- Grips the edge of a woven printing mesh without cutting its threads.
- Two are used per clamp, face to face with the mesh between: 3,000 a year for 1,500 clamps. One shape should serve both sides; the upper one is turned over about its long axis.
- Each is bonded into a metal channel 27 mm wide, 7.5 mm deep and 254 mm long. The metal edges must not touch when the clamp is locked.
- Squeeze: 1,200 N over the full length, closing the pair about 0.7 mm beyond first contact.
- The upper strip arrives on a slant, at about 47° to the mesh.
- The mesh pulls each strip sideways with up to 500 N.

Soft rubber with round ribs holds the mesh by bending it, not by biting. I extrude the strip in NBR of 45 Shore A and cut it to 254 mm.

Ribs and grooves alternate across the face, each 4 mm wide and 0.8 mm high or deep, three of each. A rib on one side of the centreline faces a groove on the other, so a strip turned over nests in its twin and one section serves both jaws. The flanks rise at no more than 44°, flatter than the 47° approach, so the ribs can slide into place.

The strip is 9.5 mm thick and stands 2 mm out of its channel, which keeps the metal 3.3 mm apart when locked. It is 27 mm wide at the base and narrows by 1 mm on each side toward the face, giving the squeezed rubber room to bulge. Over the 24 mm ribbed width, 1,200 N makes 0.2 MPa.

The part in FreeCAD (millimetres):

```python
"""Grip strip. Soft rubber, 45 Shore A. Ribs and grooves take turns, so that the strip nests in a copy of itself."""

import FreeCAD as App
import Part
from FreeCAD import Vector

JAW_L = 254
JAW_W = 35
JAW_WALL = 4
JAW_R = 0.5
STRIP_W, STRIP_T, RIB_W, RIB_H, RIBS = JAW_W - 2 * JAW_WALL, 9.5, 4, 0.8, 3  # flanks flatter than the jaw's slanting way in
STRIP_RELIEF = 1  # room a side for the squeezed rubber to bulge into

y = -JAW_L / 2
section = Part.makePolygon([
    Vector(-STRIP_W / 2, y, 0),
    Vector(STRIP_RELIEF - STRIP_W / 2, y, STRIP_T),
    Vector(-RIBS * RIB_W, y, STRIP_T),
]).Edges
for k in range(-RIBS, RIBS):
    section.append(Part.Arc(
        Vector(k * RIB_W, y, STRIP_T),
        Vector((k + 0.5) * RIB_W, y, STRIP_T + (RIB_H if k % 2 else -RIB_H)),
        Vector((k + 1) * RIB_W, y, STRIP_T),
    ).toShape())
section += Part.makePolygon([
    Vector(RIBS * RIB_W, y, STRIP_T),
    Vector(STRIP_W / 2 - STRIP_RELIEF, y, STRIP_T),
    Vector(STRIP_W / 2, y, 0),
    Vector(-STRIP_W / 2, y, 0),
]).Edges

strip = Part.Face(Part.Wire(section)).extrude(Vector(0, JAW_L, 0))
bottom_edges = [
    e for e in strip.Edges
    if e.BoundBox.ZMax < 0.01 and e.BoundBox.YLength > JAW_L / 2
]
strip = strip.makeFillet(JAW_R, bottom_edges)

result = strip
Part.show(result)
```
